One motor pinion in the robot's gear case is long and needs support at its free end. It has a ball bearing, 15 x 32 x 9, in its own bore. Your pin, fixed in the case's front wall, carries that bearing.

Depths count from the wall's outer face, inwards.

- Wall: aluminium, 0 to 19 mm. Bore it as you like from outside. Afterwards a flange is bolted flat over this spot.
- Bearing: 23 to 32 mm. Its outer ring turns with the pinion at up to 3,400 rpm. Only the inner ring may be touched; it is about 20 mm across.
- The pinion comes in last, from the other side, and nobody can see the pin then.

Tooth force: at most 1.1 kN, taken as if all of it came on the bearing. Grease inside. One per robot, 1,000 a year.

The bearing gives the tip: 15 mm, less 0.01, so that the inner ring slides on without force when the pinion comes in blind. The tip is 10 mm long and chamfered.

The shank is 18 mm and goes into the wall with 0.04 mm of interference. It ends 22 mm deep, 1 mm short of the bearing, and is too thin to touch more than the inner ring.

A head of 21 mm, 3.8 mm thick, lies in a 4 mm counterbore in the outer face. It sets the depth when the pin is pressed in. The flange bolted over it then keeps the pin from creeping out.

From the shoulder to the bearing's middle is 5.5 mm, so 1.1 kN bends the tip with 6 N m, or 18 MPa. Plain C45 is ample. Three diameters in a row make a simple lathe part; a film of oil protects it.

CAD program (build123d, mm):

```python
"""Pinion pin. z = 0 is the head's outer face, 0.2 mm below the wall's; z points inwards."""

import math
from collections import namedtuple
from build123d import *

LEAD_IN = 0.5  # chamfer on seats, spigots and shaft ends
NOSE_ANGLE = 30  # of a shaft end that enters a seal against its lip, DIN 3760
TIGHT = 0.04
G5 = -0.01
Turned = namedtuple("Turned", "outer inner grooves bore_grooves nose", defaults=((), (), (), 0))
PINION_PIN = Turned([(21, 3.8), (18 + TIGHT, 18), (15 + G5, 10)])


def outline(points, radius=0):
    """A polygon with rounded corners."""
    turn = sum(a[0] * b[1] - b[0] * a[1] for a, b in zip(points, [*points[1:], points[0]]))
    with BuildSketch() as sketch:
        Polygon(*(points if turn > 0 else points[::-1]), align=None)
        if radius:
            fillet(sketch.vertices(), radius)
    return sketch.sketch


def stepped(steps, side):
    """Points (radius, z) along turned steps, outside (side 1) or inside (-1), with a chamfer on each sharp edge."""
    points, z = [], 0
    for k, (d, length) in enumerate(steps):
        before, after = (side * (d - steps[n][0]) / 2 if 0 <= n < len(steps) else math.inf for n in (k - 1, k + 1))
        r, edge = d / 2, d / 2 - side * LEAD_IN
        points += [(edge, z), (r, z + LEAD_IN)] if before > LEAD_IN else [(r, z)]
        z += length
        points += [(r, z - LEAD_IN), (edge, z)] if after > LEAD_IN else [(r, z)]
    return points


def length_of(steps):
    return sum(length for _, length in steps)


def outside_of(piece):
    """Points along the outside of a turned piece; a nose takes the place of the last chamfer."""
    points, r, length = stepped(piece.outer, 1), piece.outer[-1][0] / 2, length_of(piece.outer)
    if piece.nose:
        points[-2:] = [(r, length - (r - piece.nose / 2) / math.tan(math.radians(NOSE_ANGLE))), (piece.nose / 2, length)]
    return points


def bore_of(piece):
    """Points along the inside of a turned piece; a blind bore ends on the axis."""
    length, depth = length_of(piece.outer), length_of(piece.inner)
    if math.isclose(depth, length):
        return stepped(piece.inner, -1)
    blind = [*stepped(piece.inner, -1)[:-2], (piece.inner[-1][0] / 2, depth)] if depth else []
    return [*blind, (0, depth), (0, length)]


piece = PINION_PIN

with BuildPart() as part:
    with BuildSketch(Plane.XZ):
        add(outline(outside_of(piece) + bore_of(piece)[::-1]))
        for d, z, width in piece.grooves:
            with Locations((d / 2, z)):
                Rectangle(5, width, align=Align.MIN, mode=Mode.SUBTRACT)
        for d, z, width in piece.bore_grooves:
            with Locations((0, z)):
                Rectangle(d / 2, width, align=Align.MIN, mode=Mode.SUBTRACT)
    revolve(axis=Axis.Z)

result = part.part
```
